This plate closes the mouth of a slot in a laser welding head and is the handle of the glass carrier that slides in it. Heights count from the joint between two blocks whose front faces are flush. The slot is 27.1 mm wide and runs from the joint to 10.3 mm below it. The upper block is 29 mm high and the lower one 56, both 48 wide. The lower one ends in a cone, which narrows its front face from about 42 mm below the joint, to 22 mm at 50 below and to nothing at 54. The carrier's end has two M3 threads, 16 mm apart, 6.8 mm below the joint. An M3 thread for a thumb screw with a 12 mm head lies 30 mm below it. Dust and spatter must stay out of the space between lens and glass. 300 a year.

The joint between the blocks is also the slot's upper edge, so the plate has to lie on both faces to shut it. I make it 30 mm wide, which overlaps the slot by about 1.4 mm a side, and 70 high, from 20 mm above the joint to 50 below. That gives a long, flat contact and enough plate to pull on.

It is milled from 6061-T6, 5 mm thick, and anodised. The two M3 screws to the carrier are countersunk, so nothing stands proud there. One plain hole takes the thumb screw, the only thing to undo at the robot. The four corners are cut off by 6 mm, which leaves 18 mm at the lower end and keeps it on the narrowing face.

Metal lies on metal here, without a gasket. That keeps out spatter and most dust but isn't gas-tight, so argon that passes round the carrier can seep out here.

The model, in FreeCAD:

```python
"""Drawer front: the plate on the end of the glass carrier, or drawer. Origin on its back, at the joint between the blocks; y points up, z out of the head."""

import FreeCAD as App
import Part
from FreeCAD import Vector

Z = Vector(0, 0, 1)
CLEAR = {3: 3.4, 4: 4.5, 5: 5.5, 6: 6.6, 8: 9, 10: 11, 12: 13.5}


def clear(x, y, size, depth):
    return Part.makeCylinder(CLEAR[size] / 2, depth + 2, Vector(x, y, -1))


def countersunk(x, y, size, depth):
    r, sink_r = CLEAR[size] / 2, round(2.24 * size + 0.05, 1) / 2
    sink = Part.makeCone(r, sink_r, sink_r - r, Vector(x, y, depth - (sink_r - r)))
    return [clear(x, y, size, depth), sink]


LID_T = 3
DRAWER_T = 7
DRAWER_BOLTS = [(8, 0), (-8, 0)]
DRAWER_GAP = 0.3
DRAWER_Z = -DRAWER_GAP - LID_T
DRAWER_FRONT, FRONT_Z, THUMB_Z = (30, 70, 5), -15, -30  # the drawer's front; heights of its middle and its thumb screw, from the joint
THUMB_SCREW = (3, 10, 12, 2.5, 7.5)  # DIN 464: thread, length, head, its knurl, height


def drawer_front_outline():
    x, y, c = DRAWER_FRONT[0] / 2, DRAWER_FRONT[1] / 2, 6
    corners = [(x, y - c), (x - c, y), (c - x, y), (-x, y - c),
               (-x, c - y), (c - x, -y), (x - c, -y), (x, c - y)]
    points = [Vector(px, FRONT_Z + py, 0) for px, py in corners]
    return Part.Face(Part.makePolygon(points + points[:1]))


outline = drawer_front_outline()
thickness = DRAWER_FRONT[2]

piece = outline.extrude(Z * thickness)

# screws
for x, y in DRAWER_BOLTS:
    for tool in countersunk(x, DRAWER_Z - DRAWER_T / 2 + y, 3, thickness):
        piece = piece.cut(tool)

# thumb screw
piece = piece.cut(clear(0, THUMB_Z, THUMB_SCREW[0], thickness))

result = piece
Part.show(result)
```
